Joins a prosthetic hand to its wrist. Datum: the joint face on the wrist's axis, Z to the fingertips.

- Wrist side: an M12 x 1.5 internal thread begins at Z -1, behind a 12 x 18 x 1 mm shim, and is at least 13 mm deep.
- Hand side: an aluminium chassis 32 mm wide, its foot at Z 6. It has four M3 holes, 7 mm deep, 12.5 mm to each side, 6.5 mm toward the back of the hand and 12.5 mm toward the palm. It must not turn on its screws.
- A four-core lead with plugs of 6 x 2 and 3 x 2.8 mm passes through, then bends toward the back of the hand.
- A soft inner hand ends in a lip of 44 mm bore, from Z 1.1 to 3.9.
- Room inside the glove: 51 mm diameter.
- Load: 4 kg held 143 mm ahead of the joint, 5.6 N m. The hand is screwed into the wrist with 6 N m.
- Sweat. 400 a year.

The stud is the critical section. The larger plug measures 6.3 mm across its corners, so the bore is 7 mm, and the thread's relief of 9.7 mm leaves a wall of 1.35 mm. There 5.6 N m gives 5,600 / 65 = 86 MPa. Screwing the hand in with 6 N m pulls the stud with about 6,000 / (0.2 x 12) = 2,500 N, which is 71 MPa on 35 mm², and twists it with at most 6,000 / 131 = 46 MPa. Together that makes √((86 + 71)² + 3 x 46²) = 176 MPa. 7075-T6 yields at about 500 MPa, which leaves room for knocks. Hard anodising keeps sweat off.

Most of the piece is round, so it is turned in one with its 13 mm stud. A 50 mm collar and a 47 mm rim enclose a 44 mm groove, 3 mm wide, that holds the soft lip.

A channel 32.1 mm wide and 1 mm deep keys the chassis, so the screws only clamp. They are countersunk from the wrist side. A pocket of 19 x 24 mm, offset 6 mm toward the back of the hand, gives the lead room to bend, and the bore's mouth is chamfered there.

CAD program (CadQuery, mm):

```python
"""Base plate. X points to the palm; the z of the foot screws and of the pocket counts toward the back of the hand."""

import cadquery as cq

STUD_D = 12
STUD_L = 13
STUD_BORE = 7
STUD_RELIEF_D, STUD_RELIEF, STUD_MOUTH = 9.7, 2.5, 0.8  # the lead bends over the chamfered mouth
BASE_D, BASE_T, BASE_SEAT, BASE_COLLAR_D = 47, 7, 6, 50
BASE_GROOVE, BASE_GROOVE_D = (1, 4), 44  # takes the inner hand's lip
BASE_POCKET, BASE_POCKET_Z, BASE_FLOOR = (19, 24, 4.5), 6, 2.5  # way for the wires: width, height, corner
FOOT_SCREWS = [(side * 12.5, z) for z in (6.5, -12.5) for side in (1, -1)]
CHASSIS_HALF = 16
SUNK_HEAD = (6.72, 1.86)
CLEAR_M3 = 3.4


def prism(length, width, corner, z0, z1, x=0):
    """An upright block with rounded corners."""
    return (
        cq.Workplane("XY", origin=(x, 0, z0))
        .rect(length, width)
        .extrude(z1 - z0)
        .edges("|Z")
        .fillet(corner)
    )


stud, rim = STUD_D / 2, BASE_D / 2
base = (
    cq.Workplane("XZ")
    .polyline([
        (STUD_BORE / 2, -STUD_L), (stud - 1, -STUD_L), (stud, 1 - STUD_L), (stud, -STUD_RELIEF),
        (STUD_RELIEF_D / 2, -STUD_RELIEF), (STUD_RELIEF_D / 2, 0),
        (BASE_COLLAR_D / 2, 0), (BASE_COLLAR_D / 2, BASE_GROOVE[0]),
        (BASE_GROOVE_D / 2, BASE_GROOVE[0]), (BASE_GROOVE_D / 2, BASE_GROOVE[1]),
        (rim, BASE_GROOVE[1]), (rim, BASE_T - 1), (rim - 1, BASE_T), (STUD_BORE / 2, BASE_T),
    ])
    .close()
    .revolve(360, (0, 0, 0), (0, 1, 0))
)

# the channel that keys the chassis
channel = cq.Workplane("XY", origin=(0, 0, BASE_SEAT)).rect(BASE_COLLAR_D, 2 * CHASSIS_HALF + 0.1).extrude(BASE_T)
base = base.cut(channel)
base = base.cut(prism(BASE_POCKET[1], BASE_POCKET[0], BASE_POCKET[2], BASE_FLOOR, BASE_T, -BASE_POCKET_Z))

# the mouth of the bore in the pocket's floor
mouth = STUD_BORE / 2 + 0.5
base = base.edges(
    cq.selectors.BoxSelector(
        (-mouth, -mouth, BASE_FLOOR - 0.1),
        (mouth, mouth, BASE_FLOOR + 0.1),
        boundingbox=True,
    )
).chamfer(STUD_MOUTH)

# the foot screws, M3 to ISO 10642, sunk from below
base = (
    base.copyWorkplane(cq.Workplane("YX"))
    .pushPoints([(y, -z) for y, z in FOOT_SCREWS])
    .cskHole(CLEAR_M3, SUNK_HEAD[0], 90, depth=BASE_T)
)

result = base
```
